- Closes the round opening over the elbow joint's screws and grease plug, on the outside of a robot's upper arm.
- The arm has a recess of Ø81, 2 mm deep, round a Ø62 opening that is 31 mm deeper. All screw heads lie well down in it.
- Three M3 threads, 8 deep, lie on a Ø71 circle in the recess's floor, the first toward the arm's upper end.
- Nothing may stand out from the arm's face, because people and cables pass close by.
- No load but a knock or a leaning hand; dust and chips, 5 to 40 °C.
- Comes off whenever the joint is regreased.
- 1,000 a year, in the arm's colour.

This is a lid and nothing more, so it is a laser-cut disc of 5052 sheet, painted. No tool has to be paid for, and the aluminium doesn't rust where paint chips.

The sheet is 2 mm thick and fills the recess flush. At Ø80 it has 0.5 mm of room all round, enough for paint and for lifting it out. It laps the opening by 9 mm on every side.

The three screws are countersunk. Their Ø6.8 sinks go 1.7 mm deep, which just fits in the sheet; thinner sheet would let the heads stand proud or pull through.

CAD program (build123d, mm):

```python
"""J3 cap."""

import math
from typing import NamedTuple
from build123d import *

LEAD_IN = 0.5
PITCH = {3: 0.5, 4: 0.7, 5: 0.8, 6: 1, 8: 1.25, 10: 1.5}
CLEAR = {3: 3.4, 4: 4.5, 5: 5.5, 6: 6.6, 8: 9, 10: 11}
SINK = {3: 6.8, 4: 9.1, 5: 11.3}  # ISO 10642 heads
SHEET = 2
GROOVE_WIDE = 2
CAPS = {"J2": 106, "J3": 80}
CAP_LAP = 9
PLANES = {"x": (Plane.YZ, 1), "y": (Plane.XZ, -1), "z": (Plane.XY, 1)}  # sketches lie in (y, z), (x, z) and (x, y)
HERE, CENTRE = Location(), [(0, 0)]


def level(axis, at):
    plane, sign = PLANES[axis]
    return plane.offset(sign * at)


def polar(r, angle, centre=(0, 0)):
    return centre[0] + r * math.cos(math.radians(angle)), centre[1] + r * math.sin(math.radians(angle))


def circle_of(count, pcd, start=0, centre=(0, 0)):
    return [polar(pcd / 2, start + 360 * k / count, centre) for k in range(count)]


def discs(d, spots=CENTRE):
    with BuildSketch() as sketch:
        with Locations(*spots):
            Circle(d / 2)
    return sketch.sketch


def outline(*points):
    """A polygon; a third number rounds that corner."""
    with BuildSketch() as sketch:
        Polygon(*[p[:2] for p in points], align=None)
        for u, v, r in (p for p in points if len(p) > 2 and p[2]):
            fillet(sketch.vertices().sort_by_distance((u, v, 0))[0], r)
    face = sketch.sketch.face()
    return Sketch([face if face.normal_at().Z > 0 else -face])


def prism(sketch, axis, start, end, draft=0, edge=0):
    """The sketch drawn out from start to end; it narrows by the draft, and its far edge is rounded."""
    with BuildPart() as part:
        extrude(sketch, abs(end - start), dir=(0, 0, 1), taper=draft)
        if edge:
            fillet(part.edges().group_by(Axis.Z)[-1], edge)
    solid = part.part if (end - start) * PLANES[axis][1] > 0 else part.part.mirror(Plane.XY)
    return level(axis, start) * solid


def pad(sketch, axis, start, end, draft=0, edge=0, frame=HERE, mode=Mode.ADD):
    add(frame * prism(sketch, axis, start, end, draft, edge), mode=mode)


def pocket(sketch, axis, start, end, draft=0, edge=0, frame=HERE):
    pad(sketch, axis, start, end, draft, edge, frame, Mode.SUBTRACT)


def broken(section):
    """A turned section (r, z) with its chamfers drawn out; a third number is that corner's chamfer."""
    points = []
    for before, p, after in zip(section[-1:] + section, section, section[1:] + section[:1]):
        for q in (before, after) if len(p) > 2 else ():
            share = p[2] / math.dist(p[:2], q[:2])
            points.append((p[0] + (q[0] - p[0]) * share, p[1] + (q[1] - p[1]) * share))
        points += [p] if len(p) == 2 else []
    return points


def turned(section):
    with BuildPart() as part:
        revolve(Plane.XZ * outline(*broken(section)), Axis.Z)
    return part.part


def tube(bore, d, low, high, edge=0):
    return [(r / 2, z, edge) if edge and r else (r / 2, z) for r, z in ((bore, low), (d, low), (d, high), (bore, high))]


class Holes(NamedTuple):
    """Like holes along an axis, from mouth to floor. Kinds: drilled, flat, tapped, reamed, seat (bored, with a lead-in), groove."""
    axis: str
    mouth: float
    floor: float
    spots: list
    d: float
    kind: str = "drilled"
    through: bool = False
    sink: float = 0
    over: float = 0  # metal that stands above the mouth
    frame: Location = HERE

    @property
    def depth(self):
        return abs(self.mouth - self.floor)

    @property
    def way(self):
        return ((self.frame * Pos(*(math.copysign(a == self.axis, self.mouth - self.floor) for a in "xyz"))).position - self.frame.position)

    def places(self, lift=0):
        """One place a hole, with z out of it."""
        plane = level(self.axis, self.mouth)
        return [Plane((self.frame * Pos(plane.from_local_coords(spot))).position + self.way * lift, z_dir=self.way).location for spot in self.spots]

    @property
    def drilled(self):
        """The drill's diameter and the depth of its full diameter."""
        d, more = {"tapped": (self.d - PITCH.get(self.d, 0), 1.6 * PITCH.get(self.d, 0)), "reamed": (self.d - 0.2, 1)}.get(self.kind, (self.d, 0))
        return d, self.depth + (0 if self.through else more)

    @property
    def section(self):
        r, (core, deep) = self.d / 2, self.drilled
        if self.kind == "groove":
            return tube(self.d - GROOVE_WIDE, self.d + GROOVE_WIDE, -self.depth, 0)
        rim = self.sink / 2 if self.sink else r + LEAD_IN * (self.kind == "seat")
        mouth = [(rim, self.over + 0.01), (rim, 0), (r, r - rim)] if rim > r else [(r, self.over + 0.01)]
        step = [(core / 2, -self.depth), (core / 2, -deep)] if deep > self.depth else []
        point = 0 if self.through or self.kind in ("flat", "seat") else core / 2 * math.tan(math.radians(20))
        return [(0, self.over + 0.01), *mouth, (r, -self.depth), *step, (0, -deep - point)]


class Recess(NamedTuple):
    """A milled pocket or window."""
    axis: str
    mouth: float
    floor: float
    sketch: Sketch
    through: bool = False
    frame: Location = HERE


def machine(cuts):
    for cut in cuts.values():
        if isinstance(cut, Recess):
            pocket(cut.sketch, cut.axis, cut.mouth, cut.floor, frame=cut.frame)
        else:
            tool = turned(cut.section)
            add([place * tool for place in cut.places()], mode=Mode.SUBTRACT)


def cap_spots(axis, at=(0, 0)):
    return circle_of(3, CAPS[axis] - CAP_LAP, 90, at)


class Flat(NamedTuple):
    sketch: Sketch
    thick: float
    cuts: dict = {}


def sunk(thick, spots, screw):
    return Holes("z", thick, 0, spots, CLEAR[screw], through=True, sink=SINK[screw])


J2_CAP, J3_CAP = (Flat(discs(d), SHEET, {"screws": sunk(SHEET, cap_spots(axis), 3)}) for axis, d in CAPS.items())
flat = J3_CAP

with BuildPart() as part:
    extrude(flat.sketch, flat.thick, dir=(0, 0, 1))
    machine(flat.cuts)

result = part.part
```
